Two cast covers close the sides of a robot's shoulder, and each needs a seal against dust and oily wiping cloths: 600 a year. The joint face, seen from the left with the shoulder axis as datum, is bounded by a 63 mm radius above. Two arcs run down from it to a ledge 134 mm below, of 256 mm radius behind and 155 mm in front. They meet the ledge upright, 117 mm behind and 17 mm ahead. The shoulder's wall is 5 mm wide at the face, but 3.5 mm along the ledge, and has a 9 mm boss round each screw. The cover's rim is 3.5 mm wide and stops 0.8 mm above the ledge.

Eight M4 screws lie at (forward, up): 56, 16; −16, 56; −44, 37; −74, −3; −102, −67; −111.5, −123; 12.5, −120; and 28, −63 mm. Round each, a 6.4 mm land on the cover bears on the shoulder and holds the gap elsewhere at 0.8 mm.

The gap is fixed at 0.8 mm by the lands, so the sheet's thickness sets the squeeze. Standard 1 mm NBR is compressed by 20% and stands oil.

The band follows the wall. Along the arcs it starts 0.2 mm inside the outer edge and is 4.8 mm wide. Rubber keeps its volume: the 3.3 mm under the cover's rim lose 0.2 mm of height, which drives each side out by about 3.3 × 0.2 / 2 / 0.8 = 0.4 mm. So a bead about 0.2 mm proud shows in the joint. Along the ledge the band starts 0.8 mm up, level with the cover's edge, and is 3.7 mm wide. The wall ends 3.5 mm up, so only 2.7 mm of that is squeezed. The cover's lands must pass through it to reach the casting, so each screw gets a 6.6 mm hole. The band is too narrow for that, so it widens there into a lug, with 2 mm of rubber on the hole's inner side, 1.2 mm of it squeezed on the shoulder's boss.

Being flat, it fits the other side when turned over, so one shape serves both. I cut it by laser from sheet, which follows the arcs without a die.

The part in FreeCAD (millimetres):

```python
"""Shoulder gasket. x is forward and y up; the shoulder axis, the brief's datum, lies at J2 and not at the origin."""

import math
import FreeCAD as App
import Part
from FreeCAD import Vector


def polar(radius, angle, about=(0, 0)):
    return Vector(about[0] + radius * math.cos(math.radians(angle)), about[1] + radius * math.sin(math.radians(angle)), 0)


J2 = (50, 325)  # the shoulder axis: ahead of the robot's first axis, above its bench
WALL = 5
GASKET = 1
LAND = {3: 5, 4: 6.4}  # round each screw a cover bears metal on metal, which sets the squeeze
TABLE_Z = (174, 191)
CHEEK_R, CHEEK_FOOT = 63, 67
SHOULDER_SCREWS = [polar(CHEEK_R - 5, a, J2) for a in (16, 106, 140)] + [
    Vector(-24, 322, 0), Vector(-52, 258, 0), Vector(-61.5, 202, 0), Vector(62.5, 205, 0), Vector(78, 262, 0)]


def posts(points, d, height):
    """Round bosses or holes, from z = 0 up."""
    return [Part.makeCylinder(d / 2, height, at) for at in points]


def cheek_outline(inset, foot):
    """A circle round J2, and two arcs that leave the ledge upright and meet the circle."""
    level, rise = TABLE_Z[1], J2[1] - TABLE_Z[1]
    ends = []
    for side in (1, -1):
        reach = side * CHEEK_FOOT - J2[0]
        radius = (reach**2 + rise**2 - CHEEK_R**2) / (2 * (side * CHEEK_R - reach))
        centre = (side * CHEEK_FOOT + radius, level)
        lean, arc = math.degrees(math.atan2(rise, centre[0] - J2[0])), radius + side * inset
        start = math.degrees(math.asin((foot - level) / arc))
        ends.append([polar(arc, 180 - a, centre) for a in (start, lean / 2, lean)])
    right, left = ends
    edges = [
        Part.Arc(*right).toShape(),
        Part.Arc(right[2], polar(CHEEK_R - inset, 60, J2), left[2]).toShape(),
        Part.Arc(left[2], left[1], left[0]).toShape(),
        Part.LineSegment(left[0], right[0]).toShape(),
    ]
    return Part.Face(Part.Wire(edges))


outer = cheek_outline(0.2, TABLE_Z[1] + 0.8)
inner = cheek_outline(WALL, TABLE_Z[1] + 4.5)
screws = SHOULDER_SCREWS
m = 4
lug = 2

hole = LAND[m] + 0.2
up = Vector(0, 0, GASKET)
window = inner.extrude(up).cut(posts(screws, hole + 2 * lug, GASKET))
band = outer.extrude(up).cut(window)

result = band.cut(posts(screws, hole, GASKET)).removeSplitter()
Part.show(result)
```
